- Key mat under the roof of a wheelchair's joystick housing: four keys and two lit bars, worked by weak fingers, in rain.
- Datum: underside of the roof, midway between the four keys; z up.
- Roof: 2.5 mm thick. Key holes 10.5 mm at x ±22, y ±7. Lamp slots 26.4 × 4.4 mm at x 0, y 8 and −4.
- Circuit board: top face at z −9.9, with a switch under each key, its top at z −4.9, and lamps under the slots. Four screws pull the board up towards the roof.
- Screw posts, 6.6 mm: x ±29, y 21 and x ±13, y −20.
- No water may reach the switches or lamps.
- 5,000 a year.

One piece can be the keys, light guides and seal together, if it is soft and lets light through. That points to translucent silicone, pressed in a shut mould.

It is a mat of 62 × 32 mm, 1.2 mm thick, that lies under the roof and clears the screw posts. A wall 1.5 mm thick runs round its edge down to the board. Above the wall a bead stands 0.5 mm proud, and the board's screws squeeze it against the roof. Water that enters by a key hole stops on top of the mat.

Each key is 10 mm across and stands 1.5 mm above the roof, easy to find by touch. Under it a 5 mm stud ends about 0.3 mm above its switch, so the mat's own flexing is the only extra force. The two bars fill their slots flush with the roof.

These are the heights once the bead is squeezed. The 0.5 mm squeeze spreads over 10.4 mm of bead and wall, so the 8.7 mm of wall below the mat shortens by 0.5 × 8.7 / 10.4 = 0.42 mm, and the mat sinks with it. Its top then lies 0.5 × 9.9 / 10.4 = 0.48 mm below the roof. Keys and bars moulded to their final heights would stand only 1 mm above the roof and end 0.5 mm short of flush. A stud moulded to end 0.2 mm above its switch would press on it by 0.2 mm at rest, and might hold it closed. So the keys and bars are moulded 0.5 mm taller, and the studs 0.5 mm shorter, to end 0.7 mm above the switches. The squeeze leaves 0.7 − 0.42 = 0.28 mm of that.

The model, in CadQuery, has the mat as it is moulded, before the squeeze:

```python
"""Keypad. Translucent silicone: four keys over their switches, and two bars that carry the lamps' light.

Its wall stands on the board all round them, and the board's screws squeeze the bead above that wall against the roof.
The brief's datum lies at (0, -55, 21.5) here; the axes point the same way."""

from math import radians, tan
import cadquery as cq

DRAFT = 1
BOARD_T = 1.6
SHELL_T = 2.5
JOY_H = 24
JOY_BOARD_Z = 10
KEYS, KEY_D, LAMP_BARS, LAMP_BAR = [(-22, -48), (22, -48), (-22, -62), (22, -62)], 10, (-47, -59), (26, 4)
MAT = (62, 32, 9)
MAT_Y = -55
MAT_T = 1.2
MAT_WALL = 1.5
MAT_BEAD = 0.5
MAT_SINK = 0.5  # the most that the mat sinks when its bead is squeezed; keys, bars and studs are moulded so much higher


def slab(w, h, r, at=(0, 0), z=0, up=1):
    sketch = cq.Sketch().rect(w, h).vertices().fillet(r).reset()
    return cq.Workplane(cq.Plane((*at, z), (1, 0, 0), (0, 0, up))).placeSketch(sketch)


def boss(at, d, root, tip):
    """A round boss or core pin along Z that narrows from its root to its tip."""
    length = abs(tip - root)
    cone = cq.Solid.makeCone(
        d / 2, d / 2 - length * tan(radians(DRAFT)), length, cq.Vector(*at, root), cq.Vector(0, 0, tip - root)
    )
    return cq.Workplane(obj=cone)


JOY_ROOF = JOY_H - SHELL_T
SWITCH_H = 5

mat, board, (w, h, r) = JOY_ROOF - MAT_T, JOY_BOARD_Z + BOARD_T, MAT


def plan(inset, z, up=1):
    return slab(w - 2 * inset, h - 2 * inset, r - inset, (0, MAT_Y), z, up)


keypad = plan(0, JOY_ROOF, up=-1).extrude(JOY_ROOF - board, taper=0.6)
keypad = keypad.cut(plan(MAT_WALL, mat, up=-1).extrude(mat - board, taper=-0.6))
keypad = keypad.union(plan(0.2, JOY_ROOF).extrude(MAT_BEAD).cut(plan(MAT_WALL, JOY_ROOF).extrude(MAT_BEAD)))
for at in KEYS:
    keypad = keypad.union(boss(at, KEY_D, JOY_ROOF, JOY_H + 1.5 + MAT_SINK))
    keypad = keypad.union(boss(at, 5, mat, board + SWITCH_H + 0.2 + MAT_SINK))
for y in LAMP_BARS:
    keypad = keypad.union(slab(*LAMP_BAR, 1.8, (0, y), JOY_ROOF).extrude(SHELL_T + MAT_SINK))

result = keypad
```
